- Body of a junction box under a shelf at the kitchen end of a shuttle lane. Kitchen cables plug into its front; the lane's cables enter at its back.
- Datum: front face x = 0; lane's centre line y = 0; shelf underside z = 0.
- Front: four round sockets for 16 mm holes, with nuts 19 mm across flats, and an emergency stop for a 22 mm hole. The stop's contacts reach x = 47 and are 38 mm high.
- Back: six M12 cable glands, with nuts 15 mm across flats.
- Inside, under the top: two screw terminal strips. One earth stud (M4) inside and one outside at the back.
- The drive motor begins at x = 84 and spans y = -51 to 9; the glands and the outer stud reach past x = 84, beside it.
- The shelf's fascias stand on both sides, with their inner faces at y = -58 and y = 104; the cover's sides go between them and the box.
- A removable cover closes what stays open; wiring is done from below.
- Steam and wiping. The stop button is struck by hand.
- 200 a year.

Plugs, glands and the stop button all need a stiff, earthed wall, so front, top and back are one strip of 2 mm stainless 304. It is laser-cut with all its holes and bent from the lips inward.

It is 76 mm deep, which takes the stop's contacts and leaves 8 mm to the motor. At 54 mm high, the 38 mm contacts sit with 6 mm above and below. The width is 156 mm: four sockets at 26 mm pitch leave at least 4 mm between their nuts, however these are turned, with the stop button beside them.

The glands stand in two rows of three. Front and back each have a 4 mm hole for a clinched earth stud.

Two 18 mm lips turn in at the bottom. They stiffen the walls and hold four clinch nuts for the cover, and a 40 mm opening between them remains for wiring. Four screws through the top fix the box to the shelf.

The model, in CadQuery:

```python
"""Inlet panel. Front with sockets and stop button, top, back with glands, and two lips for the cover."""

import cadquery as cq

INLET_STUDS = ((73, -43), (16, -14))
CLINCH_STUD = (4, 12)
INLET_T = 2
INLET_Y = (-55, 101)
INLET_D = 76
INLET_H = 54
INLET_LIP = 18
INLET_ROW = -27
INLET_SCREWS, LID_SCREWS, CLINCH_HOLE = [(x, y) for x in (23, 53) for y in (-50, 56)], [(x, y) for x in (11, INLET_D - 11) for y in (-5, 51)], 5.4
SOCKETS_Y, SOCKET_D, E_STOP_Y, E_STOP_D = {name: 8 + 26 * k for k, name in enumerate(("Signal", "Bus", "Encoder", "Motor"))}, 16, -30, 22
GLANDS_AT = {name: (38 + 26 * (k % 3), -15 - 24 * (k // 3)) for k, name in enumerate(("home", "far limit", "motor", "near limit", "bus", "encoder"))}
GLAND_D = 12
TERMINALS_AT = {"signal": (34, 32), "motor": (34, 81)}
POLES = 5
POLE_PITCH = 8
TERMINAL_SCREWS = [(x, y + side * (POLES - 2) * POLE_PITCH / 2) for x, y in TERMINALS_AT.values() for side in (-1, 1)]
CLEAR = 4
SMALL_CLEAR = 2.7

# The bent sheet; the inside radius is one thickness.
panel = (
    cq.Workplane("XY", origin=(0, INLET_Y[0], -INLET_H))
    .box(INLET_D, INLET_Y[1] - INLET_Y[0], INLET_H, centered=False)
    .edges("|Y")
    .fillet(2 * INLET_T)
    .faces("<Y or >Y")
    .shell(-INLET_T)
)

# The opening between the lips.
panel = panel.cut(
    cq.Workplane("XY", origin=(INLET_LIP, INLET_Y[0], -INLET_H))
    .box(INLET_D - 2 * INLET_LIP, INLET_Y[1] - INLET_Y[0], INLET_T, centered=False)
)

# Front: sockets, stop button and stud.
panel = panel.cut(
    cq.Workplane("YZ")
    .pushPoints([(y, INLET_ROW) for y in SOCKETS_Y.values()])
    .circle(SOCKET_D / 2 + 0.1)
    .pushPoints([(E_STOP_Y, INLET_ROW)])
    .circle(E_STOP_D / 2 + 0.15)
    .pushPoints([INLET_STUDS[0]])
    .circle(CLINCH_STUD[0] / 2)
    .extrude(INLET_T)
)

# Back: glands and stud.
panel = panel.cut(
    cq.Workplane("YZ", origin=(INLET_D, 0, 0))
    .pushPoints(list(GLANDS_AT.values()))
    .circle(GLAND_D / 2 + 0.1)
    .pushPoints([INLET_STUDS[1]])
    .circle(CLINCH_STUD[0] / 2)
    .extrude(-INLET_T)
)

# Screw holes in the top and clinch holes in the lips.
for diameter, places, z in ((CLEAR, INLET_SCREWS, 0), (SMALL_CLEAR, TERMINAL_SCREWS, 0), (CLINCH_HOLE, LID_SCREWS, INLET_T - INLET_H)):
    panel = panel.cut(
        cq.Workplane("XY", origin=(0, 0, z))
        .pushPoints(places)
        .circle(diameter / 2)
        .extrude(-INLET_T)
    )

result = panel
```
